Background: the bed of a 2,200 kg router stands on three legs a side. Low down, a beam joins each leg to the next, and the forklift lifts the machine by these beams.

Requirements:
- Fits between two legs whose facing sides are 1,715 mm apart, and is welded to both. Its outer face is flush with theirs. The legs' upright corners are rounded to 16 mm.
- A forklift tube crosses underneath, its top 115 mm above the floor and its middle 330 mm from the middle leg's face. It is welded to the beam.
- Four beams share the lift: 5.4 kN each, 8 kN with a bump.
- Plinth panels are held to the outer face by M6 screws 46 and 95 mm from the middle leg's face, 178 mm above the floor.
- The same piece should fit ahead of the middle leg and behind it, on both sides.
- 800 a year.

Lifting governs. With the ends counted as free, 8,000 N at 330 mm from one end of a 1,715 mm span gives 8,000 × 330 × 1,385 / 1,715 = 2.1 kN m. A 100 × 100 × 6 tube in S235 has a section modulus of 62.3 cm³ with its rounded corners, so it sees 34 MPa. The welded ends lower that further.

A square hollow section needs only a saw cut at each end, and the legs close its ends against dust once it is welded in. Its outer wall ends over their rounded corners, 3.5 mm short of them at its inside and 16 mm at its outside, so that groove has to be filled with weld and ground flush. Its 6 mm wall holds six turns of an M6 thread, enough for a cover panel, so no nuts are needed inside.

The plinth's threads are drilled in a jig, 46 and 95 mm from one end, and repeated at the other. Two of the four stay empty in any place and need a plug each to keep dust out of the tube, but one piece then serves all four quarters of the bed.

The model, in FreeCAD:

```python
"""Lower beam, in the bed's axes: x runs out from the bed's middle, y along it from the middle of the middle leg (its face is at y = 100), z up from the floor."""

import FreeCAD as App
import Part
from FreeCAD import Vector


def both(size):
    return (-size, size)


def about(middle, width):
    return (middle - width / 2, middle + width / 2)


def row(count, pitch, middle=0):
    return [middle + (k - (count - 1) / 2) * pitch for k in range(count)]


def grid(us, vs):
    return [(u, v) for u in us for v in vs]


WALL = 8
BED_X = 700
SIDE_BEAM_X = (600, BED_X)
LEG_W = 200
LEG_Y = row(3, 1915)
TUBE, TUBE_WALL, LOWER_Z = 100, 6, 165
PANEL_BOLTS, POST_BOLTS = grid((195, 1985), [178]), grid(both(146), [178])


def bar(y, x, z, radius):
    """A bar along y with its long edges rounded."""
    length = y[1] - y[0]
    box = Part.makeBox(x[1] - x[0], length, z[1] - z[0], Vector(x[0], y[0], z[0]))
    return box.makeFillet(radius, [e for e in box.Edges if e.BoundBox.YLength > length / 2])


def box_tube(y, x, z, wall=WALL):
    """Cold-formed hollow section to EN 10219."""
    outside = bar(y, x, z, 2 * wall)
    inside = bar(y, (x[0] + wall, x[1] - wall), (z[0] + wall, z[1] - wall), wall)
    return outside.cut(inside)


def tap(shape, places, size, depth=WALL):
    """A thread right through a wall, in from the +x face."""
    return shape.cut([Part.makeCylinder(size / 2, depth, place, Vector(-1, 0, 0)) for place in places])


beam = box_tube((LEG_W / 2, LEG_Y[2] - LEG_W / 2), SIDE_BEAM_X, about(LOWER_Z, TUBE), TUBE_WALL)
beam = tap(beam, [Vector(BED_X, at, z) for y, z in (POST_BOLTS[1], PANEL_BOLTS[0]) for at in (y, LEG_Y[2] - y)], 6)

result = beam
Part.show(result)
```
